Lifting this lever opens the valve of a stool's gas spring. From its pivot, a 5 mm pin in a fork 10.5 mm wide, the valve's 8 mm release pin stands 29 mm inward with its top 1 mm below the pivot axis. It opens after 2 mm, needs 120 N and can travel 5 mm. Outward, the lever leaves through a 22 mm hole centred 20 mm out and 2 mm down, then passes under a flat plate whose underside is 6 mm above the pivot, from 30 to 66 mm out. A fixed post above the release pin can stop it at rest. A plastic paddle is moulded on its outer end, where the hand lifts about 176 mm out. The seat's height may be 1.7 mm off either way, and nothing gets adjusted. Yearly number: 20,000.

The height error decides the stroke. At rest the lever slopes 14° down toward the hand, with its nose 2.5 mm clear of the release pin, so a low seat can't hold the valve open. A 15° swing presses the pin 4.5 mm, so a high seat still opens it.

It is one 10 mm S355 rod, which just fits the fork. The nose runs 9 mm past the release pin's axis and presses it directly. The hand needs 120 x 29 / 176 = 20 N. At the 5.2 mm pivot hole the stress is 3,480 Nmm / 75 mm³ = 46 MPa.

About 58 mm out the rod bends down by 8° at a 20 mm radius. This knee meets the plate's underside and ends the swing, unless a low seat lets the release pin bottom first.

The last 28 mm are flattened to 4 x 19.6 mm, so the paddle can't turn, and a 5 mm hole lets its plastic run through and lock. The rod is bent, flattened, drilled and blackened.

The part in CadQuery (millimetres):

```python
"""Lever. About its pivot; its nose presses the release pin directly."""

from math import cos, radians, sin, tan
import cadquery as cq

LEVER_D = 10
LEVER_NOSE = 9
LEVER_BEND_R = 20
LEVER_DROOP = 8
LEVER_TAIL = 84
LEVER_SLOPE, LEVER_SWING = 14, 15  # at rest it slopes down toward the paddle; its stroke opens the valve with the seat 2 high or low
PIVOT_X = 29
PIVOT_Z = -6
PIVOT_HOLE = 5.2
LEVER_FLAT = 28
KEY_D = 5
KEY_AT = 10
LEVER_TIP = -PIVOT_X - LEVER_NOSE
LEVER_KNEE = (-PIVOT_Z - LEVER_D / 2 - LEVER_BEND_R * (1 - cos(radians(LEVER_SWING - LEVER_SLOPE)))) / sin(radians(LEVER_SWING - LEVER_SLOPE))
LEVER_BEND_AT = LEVER_KNEE + LEVER_BEND_R * tan(radians(LEVER_DROOP / 2))
FLAT_T, FLAT_W = 0.4 * LEVER_D, 1.96 * LEVER_D
DROOP = cq.Vector(cos(radians(LEVER_DROOP)), 0, -sin(radians(LEVER_DROOP)))
LEVER_END = cq.Plane(cq.Vector(LEVER_BEND_AT, 0, 0) + DROOP * LEVER_TAIL, xDir=(0, 1, 0), normal=DROOP)

round_end = cq.Workplane(LEVER_END).workplane(offset=-LEVER_FLAT - 1.2 * LEVER_D)
path = (
    cq.Workplane("XZ")
    .moveTo(LEVER_TIP, 0)
    .lineTo(LEVER_KNEE, 0)
    .tangentArcPoint((LEVER_BEND_R * sin(radians(LEVER_DROOP)), -LEVER_BEND_R * (1 - cos(radians(LEVER_DROOP)))))
    .lineTo(round_end.plane.origin.x, round_end.plane.origin.z)
)
lever = cq.Workplane("YZ", origin=(LEVER_TIP, 0, 0)).circle(LEVER_D / 2).sweep(path)

neck = round_end.circle(LEVER_D / 2).workplane(offset=1.2 * LEVER_D).rect(FLAT_W, FLAT_T).loft()

# the flat inside the paddle keeps it from turning
flat = cq.Workplane(LEVER_END).rect(FLAT_W, FLAT_T).extrude(-LEVER_FLAT)

pivot_hole = cq.Workplane("XZ").circle(PIVOT_HOLE / 2).extrude(LEVER_D, both=True)

# the paddle's plastic runs through this hole
key_hole = (
    cq.Workplane(cq.Plane(LEVER_END.origin - DROOP * KEY_AT, xDir=(0, 1, 0), normal=LEVER_END.yDir))
    .circle(KEY_D / 2)
    .extrude(LEVER_D / 2, both=True)
)

result = lever.union(neck).union(flat).cut(pivot_hole).cut(key_hole)
```
